We need 4,000 upper housings a year for a centrifuge wiped with 70% ethanol. In mm from the footprint's centre at table level (y rearward), each joins a 180×270 base at z 27, with a 2.5 high upstand 1.4 inside its edge, screw towers at (±70,−50,78) and (±43,115,78) and a rear recess 55.6 wide to z 47.5, and carries a 76.5 radius bowl about (0,37), lugged at (±61.5,37±61.5,80) and sealed under the deck by a rubber lip out to radius 81.3, and a lock at (±22,−71,85) pulled up by 34 N. The lid rests at z 90, dips a ring of radii 77.5 to 79.5 into the gap round the bowl, drops a 4×12 striker at (0,−52), has springs at (31.5,114.5) and (−46.4,114.5), and turns on 4 mm pins along (x,121.5,98) between ears at x ±20 (plus 1.7 O-ring) and ±27.5, loading each side with 1 N m; a 45° panel, down from (0,−84,105), takes a 160×60×0.75 film, a 102×30.5×0.5 display pane 27.5 down and a touch board 11 behind, on screws (±59,17) and (±59,53) down-slope.

Most of what this housing carries is fixed from above or below, so I injection mould it in flame-retardant ABS, with 2.5 mm walls, and draw it vertically. The outer walls lean in by 6 mm between z 27 and z 90, which gives them ample draft. The hinge bores run across the draw and need slides. The pilot holes for the touch board lie at 45 degrees and are drilled afterwards.

The deck's opening has 80.5 mm radius, 4 mm more than the bowl's rim. Behind it only about 15 mm of deck is left at the hinge. Each post is 5.7 mm wide and 11 mm deep at its foot, so 1 N m gives 1000 / (5.7 × 11² / 6) = 9 MPa there. Two ribs under each post, 14 mm deep, lead this moment into the rear wall.

The film's recess leaves 1.75 mm of wall for the touch board to sense through. The recess's lower wall follows the draw and leans 0.7 mm up the slope over the film's thickness. With only the 0.3 mm of clearance that the other edges have, it would run 0.4 mm into the film's lower edge. So I set the recess's lower edge and corners 0.7 mm further down the slope, which keeps the film's lower edge 0.3 mm clear at the surface. At the seam a 1.2 mm lip passes outside the base's upstand with 0.2 mm to spare.

The part in FreeCAD (millimetres):

```python
"""Shell."""

import math

import FreeCAD as App
import Part
from FreeCAD import Vector

WIDTH, LENGTH, HEIGHT, WALL = 180, 270, 105, 2.5
SEAM_Z = 27
DECK_Z = 90
LEAN = 6  # of the shell's walls, from seam to deck
FRONT_R, REAR_R, DECK_REAR_R = 24, 30, 50
SLOPE_Y, STEP_Y = -84, -60  # top of the panel's slope, foot of the step behind it; both lie at 45 degrees
AXIS_Y, OPENING_R = 37, 80.5
CEILING_Z = DECK_Z - WALL
LIP, LIP_H = 1.2, 2.5
BOSS_D = 6.4
PILOT_D = 2.3
TOWER_Z = 78
TOWERS = [(s * x, y) for x, y in ((70, -50), (43, 115)) for s in (-1, 1)]
PORT_Y = 128
PORT_Z = 38.5
PORT_W = 56
PANEL = App.Placement(Vector(0, SLOPE_Y, HEIGHT), App.Rotation(Vector(1, 0, 0), 45))
OVERLAY_T, PANE_T = 0.75, 0.5
OVERLAY = [(77, -3, 5), (81, -41, 70), (76.5, -63, 13)]  # corners of the right half: x, y, radius
OVERLAY_SEAT = OVERLAY[:2] + [(76.5, -63.7, 13)]  # its lower wall leans 0.7 up the slope over the film's thickness
DISPLAY_W, DISPLAY_H, DISPLAY_Y = 93, 20.5, -27.5
PANE = (DISPLAY_W + 9, DISPLAY_H + 10)
STANDOFF = 8.5
PANEL_SCREWS, PANEL_PILOT_D = [(x, y) for y in (-17, -53) for x in (-59, 59)], 1.7
LID_OPEN = 24
HINGE_Y, HINGE_Z, PIN_D = 121.5, 98, 4
EAR_X = 17
EAR_T = 3
EAR_GAP = 7.5
POST_T, POST_R, POST_FRONT = 5.5, 4, 6.6
FRICTION_GAP = 1.7
POST_X, EARS_END = EAR_X + EAR_T + FRICTION_GAP + POST_T / 2, EAR_X + 2 * EAR_T + EAR_GAP
RIB_X, RIB_H = (POST_X - 1.8, POST_X + 1.8), 14  # under each post
STRIKER_Y = -52
STRIKER_W = 12
STRIKER_T = 4
COIL_WIRE = 1.1
COIL_R = 3.25
COIL_PITCH = 1.2
COIL_TURNS = 12
COIL_FOOT = 7
COIL_LEG = 10
COIL_SEAT = 1
COIL_REACH = HEIGHT - WALL - HINGE_Z - COIL_WIRE / 2
COIL_END = 90 - LID_OPEN + math.degrees(
    math.atan2(COIL_R, COIL_LEG) + math.acos(COIL_REACH / math.hypot(COIL_R, COIL_LEG)))
COIL_L = COIL_PITCH * (COIL_TURNS + COIL_END / 360)
COIL_X = [-(EARS_END + 1) - COIL_L, EARS_END + 1]
LUG_Z = 80
LUGS = [(87 * math.cos(math.radians(a)), 87 * math.sin(math.radians(a))) for a in range(45, 360, 90)]
HOOK_Y = STRIKER_Y + 1
FRAME_Y = HOOK_Y - 8
FRAME_Z = 85
FRAME_SCREWS = [(x, FRAME_Y - 12) for x in (-22, 22)]


def rounded(corners):
    """A closed wire from corners (x, y, radius)."""
    points = [Vector(x, y, 0) for x, y, r in corners]
    arcs = []
    for i, (x, y, r) in enumerate(corners):
        p = points[i]
        back = (points[i - 1] - p).normalize()
        ahead = (points[(i + 1) % len(points)] - p).normalize()
        half = back.getAngle(ahead) / 2
        reach = r / math.tan(half)
        middle = p + (back + ahead).normalize() * (r / math.sin(half) - r)
        arcs.append(Part.Arc(p + back * reach, middle, p + ahead * reach).toShape())
    edges = []
    for arc, following in zip(arcs, arcs[1:] + arcs[:1]):
        edges += [arc, Part.makeLine(arc.Vertexes[-1].Point, following.Vertexes[0].Point)]
    return Part.Wire(edges)


def rectangle(x, y, width, length, z):
    """A level outline, centred on x and reaching back from y."""
    x0, x1 = x - width / 2, x + width / 2
    return Part.makePolygon([Vector(x0, y, z), Vector(x1, y, z), Vector(x1, y + length, z),
                             Vector(x0, y + length, z), Vector(x0, y, z)])


def trapezoid(width, height, angle, y, z):
    """An upright face at y, standing on z."""
    w0 = width / 2
    w1 = w0 - height / math.tan(math.radians(angle))
    return Part.Face(Part.makePolygon([Vector(-w0, y, z), Vector(w0, y, z), Vector(w1, y, z + height),
                                       Vector(-w1, y, z + height), Vector(-w0, y, z)]))


def plan(z, inset, rear_r):
    """The housing's outline at height z, drawn in from the seam's by inset."""
    x, y = WIDTH / 2 - inset, LENGTH / 2 - inset
    front, rear = FRONT_R - inset, rear_r - inset
    return rounded([(-x, -y, front), (x, -y, front), (x, y, rear), (-x, y, rear)]).translated(Vector(0, 0, z))


def hull(inset, z0, z1):
    """The leaning walls that shell and lid share."""
    outlines = []
    for z in (z0, z1):
        f = (z - SEAM_Z) / (DECK_Z - SEAM_Z)
        outlines.append(plan(z, inset + LEAN * f, REAR_R + (DECK_REAR_R + LEAN - REAR_R) * f))
    return Part.makeLoft(outlines, True, True)


def across(points):
    """A side profile (y, z), drawn right through the product."""
    outline = Part.makePolygon([Vector(-WIDTH, y, z) for y, z in points + points[:1]])
    return Part.Face(outline).extrude(Vector(2 * WIDTH, 0, 0))


def mirrored(half):
    """All the corners of an outline, from those of its right half."""
    return [(-x, y, r) for x, y, r in half] + half[::-1]


def boss(length, depth=9.5):
    """A screw boss: its seat at z = 0, its root at z = -length."""
    down = Vector(0, 0, -1)
    body = Part.makeCone(BOSS_D / 2, BOSS_D / 2 + length * 0.015, length, Vector(0, 0, 0), down)
    lead = Part.makeCone(PILOT_D / 2 + 0.3, PILOT_D / 2, 0.5, Vector(0, 0, 0), down)
    pilot = Part.makeCone(PILOT_D / 2, PILOT_D / 2 - depth * 0.009, depth - 0.5, Vector(0, 0, -0.5), down)
    return body.cut(lead).cut(pilot)


def hung_boss(x, y, z, length, depth):
    """A screw boss with its seat facing down at z."""
    place = App.Placement(Vector(x, y, z), App.Rotation(Vector(1, 0, 0), 180))
    return boss(length, depth).transformed(place.toMatrix())


def shell_body(inset, z0):
    top, deck, skew = HEIGHT - inset, DECK_Z - inset, inset * math.tan(math.radians(22.5))
    side = across([(-LENGTH / 2, 0), (LENGTH, 0), (LENGTH, deck), (STEP_Y - skew, deck),
                   (STEP_Y - skew - top + deck, top), (SLOPE_Y + skew, top),
                   (-LENGTH / 2, top - LENGTH / 2 - SLOPE_Y - skew)])
    return hull(inset, z0, HEIGHT + 2).common(side).Solids[0]


def on_panel(face, depth):
    """A face drawn in XY, laid below the panel's surface."""
    return face.translated(Vector(0, 0, -depth)).transformed(PANEL.toMatrix())


def panel_rectangle(width, height, y, depth):
    return on_panel(Part.Face(rectangle(0, y - height / 2, width, height, 0)), depth)


def panel_lug():
    """A boss square to the panel, webbed on its upper side so that it draws along z."""
    up = Vector(0, 0, 1)
    slots = []
    for z, run, d in ((0, 0.2, 4.4), (STANDOFF + 0.5, STANDOFF + 1, 4.65)):
        r = d / 2
        slots.append(Part.Wire([
            Part.makeLine(Vector(r, 0, z), Vector(r, run, z)),
            Part.makeCircle(r, Vector(0, run, z), up, 0, 180),
            Part.makeLine(Vector(-r, run, z), Vector(-r, 0, z)),
            Part.makeCircle(r, Vector(0, 0, z), up, 180, 360),
        ]))
    return Part.makeLoft(slots, True, True)


def hinge_post():
    foot, draft = DECK_Z - HINGE_Z - 0.5, 0.6
    start, along = Vector(-POST_T, 0, 0), Vector(1, 0, 0)
    post = across([(-POST_FRONT, foot), (POST_R + 0.4, foot), (POST_R - 0.01, 0.2), (-3.4, 2), (0.4 - POST_FRONT, -3)])
    post = post.fuse(Part.makeCylinder(POST_R, 2 * POST_T, start, along))
    post = post.cut(Part.makeCylinder(PIN_D / 2 + 0.05, 2 * POST_T, start, along))
    sides = trapezoid(POST_T - 2 * foot * math.tan(math.radians(draft)), -2 * foot, 90 - draft, -2 * POST_FRONT, foot)
    return post.common(sides.extrude(Vector(0, 4 * POST_FRONT, 0))).removeSplitter()


def hinge_ribs():
    """They lead a push on the open lid from the posts into the rear wall"""
    ribs = []
    for x in (*RIB_X, *(-x for x in RIB_X)):
        outlines = [rectangle(x, y, t, LENGTH / 2 - y, z)
                    for z, t, y in ((CEILING_Z - RIB_H, 1.3, HINGE_Y + 4), (CEILING_Z + 0.5, 1.7, HINGE_Y - 6))]
        ribs.append(Part.makeLoft(outlines, True, True))
    return Part.makeCompound(ribs).common(shell_body(WALL - 0.5, SEAM_Z))


def port_notch():
    return trapezoid(PORT_W, 24, 84, PORT_Y - 2, PORT_Z - 3 - 12).extrude(Vector(0, 10, 0))


def lock_bosses():
    bosses = []
    grow = 15 * math.tan(math.radians(0.6))
    for x, y in FRAME_SCREWS:
        web = Part.makeLoft([rectangle(x, y + 2, 1.4, 8, FRAME_Z),
                             rectangle(x, y + 2 - grow, 1.4 + 2 * grow, 8 + 2 * grow, FRAME_Z + 15)], True, True)
        bosses.append(web.fuse(hung_boss(x, y, FRAME_Z, 15, 11)))
    return Part.makeCompound(bosses).common(shell_body(WALL - 0.5, SEAM_Z))


def make_shell():
    shell = shell_body(0, SEAM_Z)
    slope_edges = [e for e in shell.Edges
                   if all(abs(v.Z - v.Y - HEIGHT + SLOPE_Y) < 1e-4 for v in e.Vertexes)]
    shell = shell.makeFillet(2.5, slope_edges)
    shell = shell.cut(shell_body(WALL, SEAM_Z - 2))
    shell = shell.cut(hull(LIP, SEAM_Z - 1, SEAM_Z + LIP_H + 0.3))
    shell = shell.cut(Part.makeCylinder(OPENING_R, 4 * WALL, Vector(0, AXIS_Y, DECK_Z - 2 * WALL)))
    slot_w, slot_l = STRIKER_T + 1.4, STRIKER_W + 1.6
    shell = shell.cut(Part.makeBox(slot_w, slot_l, 4 * WALL,
                                   Vector(-slot_w / 2, STRIKER_Y - 0.3 - slot_l / 2, DECK_Z - 2 * WALL)))
    shell = shell.cut(port_notch())

    # Seats of overlay and pane; the window's walls stand along the mould's pull
    pull = Vector(0, -0.15, 3)
    overlay = Part.Face(rounded(mirrored(OVERLAY_SEAT))).makeOffset2D(0.3)
    shell = shell.cut(on_panel(overlay, OVERLAY_T).extrude(pull))
    pane = panel_rectangle(PANE[0] + 0.6, PANE[1] + 1.4, DISPLAY_Y, OVERLAY_T + PANE_T)
    shell = shell.cut(pane.extrude(pull))
    window = panel_rectangle(DISPLAY_W + 2, DISPLAY_H + 3, DISPLAY_Y + 0.5, OVERLAY_T + PANE_T)
    shell = shell.cut(window.extrude(-pull))

    # Hinge posts, and the seats of the lid springs
    post = hinge_post()
    shell = shell.fuse([post.translated(Vector(x, HINGE_Y, HINGE_Z)) for x in (-POST_X, POST_X)])
    shell = shell.fuse(hinge_ribs()).removeSplitter()
    for x in COIL_X:
        shell = shell.cut(Part.makeCylinder(COIL_WIRE, COIL_SEAT, Vector(x, HINGE_Y - COIL_FOOT, DECK_Z - COIL_SEAT)))

    # Bosses for base, bowl, lock and panel board
    for places, z in ((TOWERS, TOWER_Z), ([(x, y + AXIS_Y) for x, y in LUGS], LUG_Z)):
        shell = shell.fuse([hung_boss(x, y, z, CEILING_Z - z + 0.5, 8) for x, y in places])
    shell = shell.fuse(lock_bosses()).removeSplitter()
    lug = panel_lug()
    pilot = Part.makeCylinder(PANEL_PILOT_D / 2, STANDOFF)
    places = [(PANEL * App.Placement(Vector(x, y, -WALL - STANDOFF), App.Rotation())).toMatrix()
              for x, y in PANEL_SCREWS]
    shell = shell.fuse([lug.transformed(place) for place in places]).removeSplitter()
    for place in places:
        shell = shell.cut(pilot.transformed(place))
    return shell.removeSplitter()


result = make_shell()
Part.show(result)
```
